This is the fixed ring of a hydraulic motor's gear set, clamped between two flat steel plates by seven M8 bolts on an 82 mm circle. Seven loose rollers, 14.97 mm in diameter and length, must sit in it on a 60.5 mm circle and not fall inward; the lobed rotor inside them reaches 27.3 mm from the axis. Oil comes to the gaps between the rollers through seven 6 mm holes in the front plate, on 59 mm and in line with the bolts. The front joint is sealed by a 94 x 2 mm O-ring, the pressure is 200 bar, and leakage should drain along the bolt holes. Plan for 5,000 a year and no form grinder.

Since the rollers are loose, the ring needs no ground profile, only seven accurate holes. Ductile iron GJS-600 bores well and lets hard rollers turn in it. The ring is turned, and the pockets are fine-bored to 15 mm while they are still whole holes; only then is the 57 mm chamber opened.

The pockets' centres lie 1.75 mm outside the chamber's wall, so each pocket wraps more than half of its roller and holds it. The chamber clears the rotor by 1.2 mm.

The faces are ground to 15 mm, 0.03 over the rollers. The outside is 104 mm. In line with a bolt, 11 mm of iron carries the pressure: 20 × 32.5 / 11 = 59 MPa at mid-width. The front face has a 1.5 mm groove, which squeezes the O-ring by a quarter, and inside it a shallow ring that joins the bolt holes and leads leakage away.

The part in CadQuery (millimetres):

```python
"""Stator."""

import cadquery as cq

CHAMBERS = 7
FRONT = -90  # direction of the first chamber, its oil way and its bolt
ROLLER_CIRCLE, POCKET_D = 60.5, 15
CHAMBER_D = 57
OIL_CIRCLE, OIL_D = 59, 6
STATOR_D, STATOR_T = 104, 15
EDGE = 0.5
BOLT_CIRCLE = 82
BOLT_HOLE = 8.5
RING_GROOVE_D, RING_GROOVE_W, RING_GROOVE_H = 98.4, 2.7, 1.5
BLEED_D, BLEED_W, BLEED_H = 88.5, 2.5, 1  # a ring through the bolt holes leads leakage from each joint to the case


def joint_grooves(part, face):
    """The O-ring groove and the bleed ring, in the joint face at that height."""
    for outside, width, depth in ((RING_GROOVE_D, RING_GROOVE_W, RING_GROOVE_H), (BLEED_D, BLEED_W, BLEED_H)):
        inner, outer = outside / 2 - width, outside / 2
        groove = cq.Workplane("XY", origin=(0, 0, face)).circle(outer).circle(inner).extrude(-depth)
        part = part.cut(groove)
    return part


stator = (
    cq.Workplane("XY")
    .circle(STATOR_D / 2)
    .extrude(STATOR_T)
    .edges("%CIRCLE")
    .chamfer(EDGE)
    .faces(">Z")
    .workplane(origin=(0, 0, 0))
    .hole(CHAMBER_D)
    .polarArray(ROLLER_CIRCLE / 2, -FRONT, 360, CHAMBERS)
    .hole(POCKET_D)
    .polarArray(OIL_CIRCLE / 2, FRONT, 360, CHAMBERS)
    .hole(OIL_D)
    .polarArray(BOLT_CIRCLE / 2, FRONT, 360, CHAMBERS)
    .hole(BOLT_HOLE)
)

result = joint_grooves(stator, STATOR_T)
```
